- One of two blades of a rotor that turns anticlockwise, seen from above, on a 100 g toy drone.
- Datum: the blade's pivot axis, 6.2 mm from the rotor axis; z = 0 on the hub's upper face.
- It turns freely on a 3.3 mm post, up to 100° either way, under a cover plate at z 2.35. Hub and cover are 7 mm wide with round ends.
- The rotor may measure 116 mm across at most.
- Beneath it the arm's top lies at z −5.8 and the motor pod's at z −4.4. From 54 mm off the rotor axis outward it passes over the body's nose, at z −2.2.
- Hovering at about 6,600 rpm, 7,900 at most; up to 0.2 N of lift.
- It hits walls, furniture and fingers, and is sold as a spare.
- Yearly need: 800,000, plus spares.

A blade that strikes a wall should bend and recover, so I use polypropylene. It is light too: about 0.47 g, with its centre 28 mm out. At 7,900 rpm (827 rad/s) it pulls with 0.00047 x 0.028 x 827² = 9 N. The eye's two sides, 6.4 mm² together, carry that at 1.4 MPa.

The eye is 2.2 mm high with a 3.5 mm bore, which leaves 0.15 and 0.2 mm of play for free swinging.

The tip stands 57.4 mm from the rotor axis. The chord is widest, 12.8 mm in plan, at 19.5 mm radius and narrows outward. The pitch falls from 18° there to 11° at 51 mm, since the outer part moves faster. The outer end is raised so that the trailing edge stays about 2 mm above the nose.

For injection moulding the edges are 0.8 mm thick, blunt enough to fill. A gusset stiffens the root, where lift bends it most.

The clockwise rotors' blade is the mirror image of this one but for its letter, and fits the same post, but on the wrong rotor it pushes down instead of up. Without a mark nothing tells the two spares apart, so this one bears a raised letter B, 3 mm high and 0.2 mm proud, on its upper face 20 mm from the rotor axis. Mirrored, a B still reads as a B, so I ask the clockwise blade's designer for a raised A of the same size in its place.

The model, in CadQuery:

```python
"""Propeller blade B."""

import math
import cadquery as cq

PIVOT_X = 6.2
PIVOT_D = 3.3
BLADE_EYE_D = 6.4
BLADE_EYE_H = 2.2
ROTOR_R = 57.4
BLADE = [(7.6, 2.5, -2.5, 1.2, 1.1, 1.7), (10, 3.3, -3.8, 1.45, 0.6, 1.5), (13, 4.1, -5.9, 1.9, -0.7, 1.3), (16, 4.5, -7.7, 2.15, -1.7, 1.2),
         (19.5, 4.5, -8.3, 2.2, -2.0, 1.15), (24, 4.2, -7.9, 2.05, -1.85, 1.1), (30, 3.8, -7.2, 1.85, -1.5, 1.05), (37, 3.5, -6.4, 1.65, -1.05, 1.0),
         (44, 3.1, -5.6, 1.5, -0.55, 1.0), (51, 2.8, -4.7, 1.35, -0.1, 0.95), (58, 2.4, -3.9, 1.3, 0.4, 0.95)]
BLADE_CAMBER = 0.05
BLADE_EDGE = 0.8  # blunt enough to fill
LETTER = (20.0, -2.0, 0.2)  # radius and y of its middle, height over the upper face


def slope(degrees):
    return math.tan(math.radians(degrees))


def outline(corners, z, inset=0.0):
    """Wire at height z through convex, anticlockwise corners (x, y, radius), moved inward by inset."""
    points = [cq.Vector(x, y, 0) for x, y, _ in corners]
    moved = []
    for before, point, after in zip(points[-1:] + points[:-1], points, points[1:] + points[:1]):
        a, b = (point - before).normalized(), (after - point).normalized()
        moved.append(point + cq.Vector(-a.y - b.y, a.x + b.x, 0) * (inset / (1 + a.dot(b))))
    face = cq.Face.makeFromWires(cq.Wire.makePolygon(moved, close=True))
    for point, (_, _, r) in zip(moved, corners):
        if r:
            corner = min(face.Vertices(), key=lambda v: (v.Center() - point).Length)
            face = face.fillet2D(r - inset, [corner])
    return face.outerWire().translate(cq.Vector(0, 0, z))


def blade_mean_line(row):
    r, lead, trail, lead_z, trail_z, _ = row
    camber = BLADE_CAMBER * (lead - trail) * min((r - BLADE[0][0]) / 7, 1)
    return [(lead + (trail - lead) * f, lead_z + (trail_z - lead_z) * f + 4 * camber * f * (1 - f)) for f in (0, 0.15, 0.35, 0.65, 1)]


def blade_section(row):
    r, thick = row[0], row[-1]
    edge = max(BLADE_EDGE, thick - 0.25 * (r - BLADE[0][0]) - 0.2)
    back, face = ([(y, z + way * (edge + (thick - edge) * full) / 2) for (y, z), full in zip(blade_mean_line(row), (0, 0.75, 1, 0.75, 0))] for way in (1, -1))
    return (
        cq.Workplane("YZ", origin=(r - PIVOT_X, 0, 0))
        .spline(back)
        .lineTo(*face[-1])
        .spline(face[::-1])
        .close()
        .val()
    )


def letter_bows(stroke):
    """The two bows of the B, moved inward by stroke."""
    return (
        cq.Workplane("XY", origin=(0, 0.625, -4))
        .rect(2 - 2 * stroke, 1.75 - 2 * stroke)
        .extrude(8)
        .edges("|Z and >X")
        .fillet(0.8 - stroke)
        .mirror("XZ", union=True)
    )


def make_propeller_blade_b():
    """The anticlockwise blade; origin on its pivot, under its eye."""
    tip = ROTOR_R - PIVOT_X
    trim = (
        cq.Workplane("XY", origin=(0, 0, -4))
        .polyline([(0, -12), (tip - 12, -12), (tip, -3.2), (tip, 1.9), (tip - 12, 12), (0, 12)])
        .close()
        .extrude(8)
        .edges("|Z and >X")
        .fillet(4)
    )
    blade = cq.Workplane(obj=cq.Solid.makeLoft([blade_section(row) for row in BLADE])).intersect(trim)
    blade = blade.union(cq.Workplane("XY").circle(BLADE_EYE_D / 2).extrude(BLADE_EYE_H))

    # root gusset
    corners = [(1.5, -2.3, 0), (4.5, -2.0, 6), (10.5, 1.0, 1.2), (4.5, 2.7, 6), (1.5, 2.3, 0)]
    gusset = cq.Solid.makeLoft([outline(corners, 1.2), outline(corners, 2.1, (2.1 - 1.2) * slope(10))], True)
    blade = blade.union(cq.Workplane(obj=gusset))
    blade = blade.cut(cq.Workplane("XY").circle((PIVOT_D + 0.2) / 2).extrude(BLADE_EYE_H))

    # a raised B, since the clockwise blade fits the same post
    x, y, proud = LETTER[0] - PIVOT_X, LETTER[1], LETTER[2]
    letter = letter_bows(0).cut(letter_bows(0.5))  # its two bows, then the windows in them
    letter = letter.translate((x, y, 0)).intersect(blade.translate((0, 0, proud)))  # its top follows the blade's
    return blade.union(letter)


result = make_propeller_blade_b()
```
